Ten times a year a rover's status lamp must be joined to the top of its mast, through a printed sleeve. Datum: the face on which the lamp stands, z up, x to the rear, in mm.

- Mast tube: 20.64 outside, wall 0.9, its upper end at z = −12.
- Sleeve round the part: 30.3 bore, open to z = −81.
- One M4 × 8 screw comes through the sleeve from the rear at z = −32, its head seated 16.5 from the axis. It must thread into this part and reach into a hole in the tube.
- Lamp: two M3 screws at x = ±10 that reach 5.4 below the datum. The lamp comes off for service.
- A rubber bung, 13 in diameter, is pressed on the datum face round the lead.
- The lead's plug, 9.8 × 4.5, must pass through the middle.
- Load: 11 N sideways at z = 117.
- Damp air.

Three screws thread into this part and two of them come out at every lamp service, so it is metal: 6061-T6, turned from bar. All its main surfaces are round and share one axis.

The outside is 30 mm, which slides into the sleeve with 0.3 mm of play. From below, a 20.8 mm bore 30 mm deep takes the tube and stops on its end. The part is 42 mm long, so a 12 mm floor remains above the tube for the lamp's threads.

The middle hole is 11 mm. The plug measures 10.8 mm across its corners and just passes, while a ledge 1 mm wide is left under the bung.

The two M3 holes are threaded 8 mm and drilled to 9.5, so they stay blind above the tube. The rear M4 thread runs through a wall of 4.6 mm, more than six turns. The screw's tip then reaches 8.5 mm from the axis, through the tube's wall.

The model, in build123d:

```python
"""Lamp spigot. Its top lies on z = 0."""

from build123d import *

TOP_TUBE_Z = (762, 956)
LAMP_Z = 968
SPIGOT_SCREW_Z = 936
SPIGOT_D = 30
SPIGOT_L = 42
SPIGOT_BORE = 20.8
SPIGOT_WAY = 11
SPIGOT_TAP_L = 7
LAMP_SCREWS = 20
UP, DOWN = (Align.CENTER, Align.CENTER, Align.MIN), (Align.CENTER, Align.CENTER, Align.MAX)
CUT = Mode.SUBTRACT
ALONG_X = (0, 90, 0)

with BuildPart() as spigot:
    Cylinder(SPIGOT_D / 2, SPIGOT_L, align=DOWN)
    chamfer(spigot.edges().filter_by(GeomType.CIRCLE), 0.5)
    with Locations(Location((0, 0, -SPIGOT_L), (180, 0, 0))):
        CounterSinkHole(SPIGOT_BORE / 2, SPIGOT_BORE / 2 + 0.5, SPIGOT_L - LAMP_Z + TOP_TUBE_Z[1], 90)
    Hole(SPIGOT_WAY / 2)
    with GridLocations(LAMP_SCREWS, 0, 2, 1):
        Cylinder(1.5, SPIGOT_TAP_L + 1, align=DOWN, mode=CUT)  # M3
        Cylinder(1.25, SPIGOT_TAP_L + 2.5, align=DOWN, mode=CUT)
    with Locations((0, 0, SPIGOT_SCREW_Z - LAMP_Z)):
        Cylinder(2, SPIGOT_D, rotation=ALONG_X, align=UP, mode=CUT)  # M4

result = spigot.part
```
